Two sealed lead batteries, 98 mm wide, 151 mm long, 95 mm high and 3.5 kg each, stand side by side on the steel floor of a mower and must not wander when it hits a kerb at 3 g. From the midpoint between them, their centres are 55.5 mm to each side. Two M6 studs rise from the floor on the centreline, 36 mm ahead and behind, and 12 mm pillars screw onto them; these carry a padded clamp that holds the batteries down. Steel brackets limit the width at 114 mm to each side, other pillars the length at 93 mm ahead, and drain holes at 89 mm behind. Battery length varies by 2 mm, so glued foam blocks, 14 mm high and squeezed to 5.5 mm, fill both ends. Five are built yearly.

The clamp keeps the batteries from tipping, so only their feet are left to hold, and a shallow tray with a lip on each side does it. It is a laser-cut cross of 1.5 mm 5052 aluminium with four lips folded up 20 mm. The corners stay open, with 4.5 mm of relief, so nothing needs welding.

Outside it measures 216 × 165 mm. Across, that leaves 2 mm beside each battery and 6 mm to the brackets. Lengthwise, 162 mm inside is the battery's 151 mm plus 5.5 mm of squeezed foam at each end.

At 3 g both batteries push an end lip with 7 × 3 × 9.81 = 206 N, about 13 mm up at the foam's middle. On a lip 207 mm long that bends the fold with about 35 MPa, which the sheet carries easily.

Two 6.6 mm holes drop over the studs, and the pillars clamp the tray to the floor, so it needs no screws of its own. The edges are tumbled.

CAD program (FreeCAD, mm):

```python
"""Battery tray."""

import math

import FreeCAD as App
import Part
from FreeCAD import Vector

CLEAR = {3: 3.4, 4: 4.5, 5: 5.5, 6: 6.6, 8: 9, 10: 11}
BATTERY = (98, 151, 95)
BATTERY_X = 55.5
TRAY_T, TRAY_H, TRAY_PLAY = 1.5, 20, 2  # batteries of this size vary by 2
BUFFER_GAP = 5.5
TRAY = (2 * (BATTERY_X + TRAY_PLAY + TRAY_T) + BATTERY[0], BATTERY[1] + 2 * (BUFFER_GAP + TRAY_T))
BATTERY_PILLARS = [(0, -36), (0, 36)]

X, Y, Z = Vector(1, 0, 0), Vector(0, 1, 0), Vector(0, 0, 1)


def legs(line, t, r):
    """The straights of a sheet whose one face follows the line and whose thickness lies to the left of it: start, end, turn that follows."""
    points = [Vector(x, y, 0) for x, y in line]
    ways = [(b - a).normalize() for a, b in zip(points, points[1:])]
    turns = [math.atan2(u.cross(v).z, u.dot(v)) for u, v in zip(ways, ways[1:])] + [0]
    backs = [0] + [(r + t * (turn > 0)) * math.tan(abs(turn) / 2) for turn in turns]
    return [(points[k] + way * backs[k], points[k + 1] - way * backs[k + 1], turns[k]) for k, way in enumerate(ways)]


def folded(line, t, r):
    """The section of that sheet, bent with inside radius r."""
    straights = legs(line, t, r)
    left = [Z.cross((b - a).normalize()) * t for a, b, _ in straights]
    edges = []
    for across in (0, 1):
        for k, (a, b, turn) in enumerate(straights):
            start, end = a + left[k] * across, b + left[k] * across
            edges.append(Part.LineSegment(start, end).toShape())
            if turn:
                after = straights[k + 1][0] + left[k + 1] * across
                middle = (end + after) * 0.5 + (after - end).cross(Z) * (math.tan(turn / 4) / 2)
                edges.append(Part.Arc(end, middle, after).toShape())
    edges.append(Part.LineSegment(straights[0][0], straights[0][0] + left[0]).toShape())
    edges.append(Part.LineSegment(straights[-1][1], straights[-1][1] + left[-1]).toShape())
    return Part.Face(Part.Wire(Part.sortEdges(edges)[0]))


def tray_section(width):
    return [(-width / 2, TRAY_H), (-width / 2, 0), (width / 2, 0), (width / 2, TRAY_H)]


TRAY_RELIEF = 3 * TRAY_T

half_y = TRAY[1] / 2 - TRAY_RELIEF
section = folded(tray_section(TRAY[0]), TRAY_T, TRAY_T)
section.Placement = App.Placement(Y * -half_y, App.Rotation(X, 90))
tray = section.extrude(Y * (2 * half_y))

half_x = TRAY[0] / 2 - TRAY_RELIEF
section = folded(tray_section(TRAY[1]), TRAY_T, TRAY_T)
section.Placement = App.Placement(X * -half_x, App.Rotation(Z, 90) * App.Rotation(X, 90))
tray = tray.fuse(section.extrude(X * (2 * half_x))).removeSplitter()

for x, y in BATTERY_PILLARS:
    tray = tray.cut(Part.makeCylinder(CLEAR[6] / 2, TRAY_T + 2, Vector(x, y, -1)))

result = tray
Part.show(result)
```
